Eight lamps light the work of an underwater vehicle, and each needs a holder that lets the crew aim it and then fix it; 160 holders are needed a year. The lamp is a cylinder 37 mm in diameter and 70 mm long, weighs 115 g, and must lie with its axis 37 mm from a 12 mm plastic plate, held by a single M5 x 25 screw that comes through the plate under a 1.2 mm washer. The holder stays in sea water, and the lamp must slide out for replacement while the holder remains on the plate.

Aiming calls for a swivel about the plate's screw, and replacement for a grip that opens. A split ring on a foot gives both.

The ring is 37 mm inside and 50 mm outside, a wall of 6.5 mm. Two lugs with a 6.5 mm slit between them are drawn together by one M4 screw, 29 mm from the lamp's axis. It passes freely through one lug and threads into the other, so no loose nut can be lost.

The foot is 30 mm wide and has an M5 thread 13.5 mm deep. The plate screw enters it by 25 − 12 − 1.2 = 11.8 mm, and 3 mm of material stays between the drilled hole and the lamp.

Acetal is springy enough to close on the lamp and doesn't corrode. The outline is routed from 12 mm sheet; both screw holes are drilled from its edges in a jig.

The model, in build123d:

```python
"""Lamp clamp."""

import math
from build123d import *

PLATE = 12
EDGE_R = 2
INNER_R = 4
CLEAR = {2: 2.4, 2.5: 2.9, 3: 3.4, 4: 4.5, 5: 5.5, 6: 6.6, 8: 9}
PITCH = {2: 0.4, 2.5: 0.45, 3: 0.5, 4: 0.7, 5: 0.8, 6: 1, 8: 1.25, 10: 1.5, 12: 1, 14: 1.5, 24: 1.5, 36: 2}
PAD_THREAD = 13.5
LAMP_D = 37
CLAMP_R, CLAMP_FOOT, CLAMP_FOOT_W, CLAMP_LUG, CLAMP_TOP, CLAMP_SLIT, CLAMP_SCREW_X = 25, 37, 30, 13, 35, 6.5, 29
UNDER = (Align.CENTER, Align.CENTER, Align.MAX)


def facing(point, way, across=None):
    """A place whose z looks along way."""
    return Plane(origin=point, x_dir=across, z_dir=way).location


def bore(places, diameter, depth):
    with Locations(*places):
        Cylinder(diameter / 2, depth, align=UNDER, mode=Mode.SUBTRACT)


def tapped(places, size, depth, drilled=0):
    bore(places, size, depth)
    if drilled:
        bore(places, size - PITCH[size], drilled)


def lamp_clamp_outline():
    """The foot points to -y, the lugs to +x."""
    with BuildSketch() as shape:
        Circle(CLAMP_R)
        Rectangle(CLAMP_FOOT_W, CLAMP_FOOT, align=(Align.CENTER, Align.MAX))
        Rectangle(CLAMP_TOP, 2 * CLAMP_LUG, align=(Align.MIN, Align.CENTER))
        fillet([v for v in shape.vertices() if abs(math.hypot(v.X, v.Y) - CLAMP_R) < 0.01], INNER_R)
        fillet(shape.vertices().group_by(Axis.X)[-1], EDGE_R)
        Circle(LAMP_D / 2, mode=Mode.SUBTRACT)
        Rectangle(CLAMP_TOP, CLAMP_SLIT, align=(Align.MIN, Align.CENTER), mode=Mode.SUBTRACT)
    return shape.sketch


PINCH = facing((CLAMP_SCREW_X, CLAMP_LUG, 0), (0, 1, 0))

outline = lamp_clamp_outline()
with BuildPart() as part:
    extrude(outline, PLATE / 2, both=True)
    tapped([facing((0, -CLAMP_FOOT, 0), (0, -1, 0))], 5, PAD_THREAD, PAD_THREAD + 2)
    tapped([PINCH], 4, 2 * CLAMP_LUG)
    bore([PINCH], CLEAR[4], CLAMP_LUG)

result = part.part
```
